- The fixed bar under which eight sprung catches snap, to hold tube holders down on a pump.
- Datum: the line between two M3 threads, 96.4 mm apart, in the front faces of two end plates. The plates span 112.4 mm overall and leave 80.4 mm between them.
- Catches at 10 mm pitch hook in from the front. Their tips stop 1.2 mm short of the plane of the plates' faces, 9.3 mm below the datum line. Their upper faces rise toward the plates at 12°.
- The catches' arms pass 3.2 mm in front of that plane.
- A finger on each holder slides down just behind the plane. The holder's body stops 5.1 mm above the datum line, with 0.6 mm wanted for overtravel.
- Each catch pulls upward with up to 22 N.
- Solvent drips. 200 a year.

The catches must not creep off, so the bar's lower edge leans at the same 12° as they do. An upward pull then draws each catch inward. A square edge would give no such pull.

The blank is laser-cut from 3 mm stainless 304, which leaves 0.2 mm to the catches' arms. The sloped edge is then milled, since a laser cuts square. The bar is tumbled and passivated, so the catches slide over clean edges.

It is 110.4 mm long and 14 mm high. The top edge lies 4.5 mm above the screws, which gives the 0.6 mm of overtravel. The rear face is flat, because the holders' fingers run down it.

All eight catches pull with up to 176 N. At 10 mm pitch, between screws 96.4 mm apart, the moment is 2,482 N mm, and a 3 × 14 mm section carries it at about 25 MPa with a sag of about 0.02 mm. The sloped edge also lets the catches push the bar forward with up to 37 N. That adds about 25 MPa and bows the bar by about 0.08 mm, within the 0.2 mm to the catches' arms.

The part in build123d (millimetres):

```python
"""Latch bar. Z = 0 lies on the end plates and Z points to the front; Y points up from the bar's mid-height, 2.5 below the line between the threads.

BAR_V and BAR_SCREW_V are the heights of mid-height and screws from the pump rotor's axis.
"""

from math import radians, tan
from build123d import *

CLEAR = {3: 3.4, 4: 4.5, 5: 5.5}
CHANNELS = 8
CASSETTE_PITCH = 10
BAY = CHANNELS * CASSETTE_PITCH + 0.4
PLATE_T = 16
BAR_T = 3
BAR_H = 14
BAR_V = -19
BAR_SCREW_V = -16.5
UNDERCUT = 12  # of the bar's lower edge and of the catches: the load draws each latch shut
HEAD_L = BAY + 2 * PLATE_T
BAR_SCREWS = [(side * (BAY + PLATE_T) / 2, BAR_SCREW_V - BAR_V) for side in (-1, 1)]


def latch_bar_blank():
    with BuildSketch() as blank:
        RectangleRounded(HEAD_L - 2, BAR_H, 2)
        with Locations(*BAR_SCREWS):
            Circle(CLEAR[3] / 2, mode=Mode.SUBTRACT)
    return blank.sketch


with BuildPart() as bar:
    extrude(latch_bar_blank(), amount=BAR_T)
    with BuildSketch(Plane.YZ):
        Polygon((-BAR_H / 2, 0), (BAR_T * tan(radians(UNDERCUT)) - BAR_H / 2, 0), (-BAR_H / 2, BAR_T), align=None)
    extrude(amount=HEAD_L / 2, both=True, mode=Mode.SUBTRACT)

result = bar.part
```
